A temperature probe sits low on a gas heater, away from the nearest cable post. Its cables need support across the gap.

- Two cables, each 4.6 mm thick, leave the post at the probe's height and should be tied down on the way.
- The post has a flat steel side, 50 mm deep from front face to rear edge. Two M6 threads in it lie 34 mm behind the front face, 30 mm above and below the probe's height.
- The probe's terminal head is 411 mm behind the post's front face and 67 mm to the side of that flat. The last tie should come within 150 mm of it.
- A lagged line carrying gas at 240 °C runs underneath. Its jacket reaches up to 61 mm below the probe's height.
- The cables weigh under 2 N. Nobody is meant to hold on here.
- One per machine, 20 machines a year.

At 20 a year this should need no tool and no bending, so it is one flat piece of 3 mm galvanised sheet from the laser. It lies against the post's side and stands on edge, which makes it stiff against the cables' weight.

The root covers the post's 50 mm side and is 100 mm high, which leaves nearly 17 mm of sheet above and below the two 6.6 mm screw holes. Two screws that far apart keep the arm from tipping.

From there a strip 40 mm high runs back to 300 mm from the post's face. Its lower edge stays 41 mm above the hot line's jacket. Pairs of 5.5 mm holes at 170 and 280 mm take cable ties, and the last pair is about 147 mm from the terminal head. Corners are rounded to 6 mm.

With 2 N at its end the strip sees 0.5 N·m / 0.8 cm³ = 0.6 MPa. A hard sideways pull would bend it, which I accept for a part that only guides cables.

The part in CadQuery (millimetres):

```python
"""Probe arm. It reaches back from a post toward the preheater; x counts from the post's face."""

import cadquery as cq

WALL = 3
TIE_HOLE = 5.5
LADDER_D = 50
LADDER_SCREW = 34
RUNG_W = 40
TIE_PITCH = 16
PROBE_ARM_TIES = (170, 280)
PROBE_ARM_SCREWS = (-30, 30)

length = PROBE_ARM_TIES[-1] + RUNG_W / 2

foot = (
    cq.Workplane("XY")
    .moveTo(-LADDER_D / 2, 0)
    .rect(LADDER_D, 2 * PROBE_ARM_SCREWS[1] + RUNG_W)
    .extrude(WALL)
)
arm = cq.Workplane("XY").moveTo(-length / 2, 0).rect(length, RUNG_W).extrude(WALL)

result = (
    foot.union(arm)
    .edges("|Z")
    .fillet(6)
    .faces(">Z")
    .workplane(origin=(0, 0, WALL))
    .pushPoints([(-LADDER_SCREW, y) for y in PROBE_ARM_SCREWS])
    .hole(6.6)
    .faces(">Z")
    .workplane(origin=(0, 0, WALL))
    .pushPoints([(-x, s * TIE_PITCH / 2) for x in PROBE_ARM_TIES for s in (-1, 1)])
    .hole(TIE_HOLE)
)
```
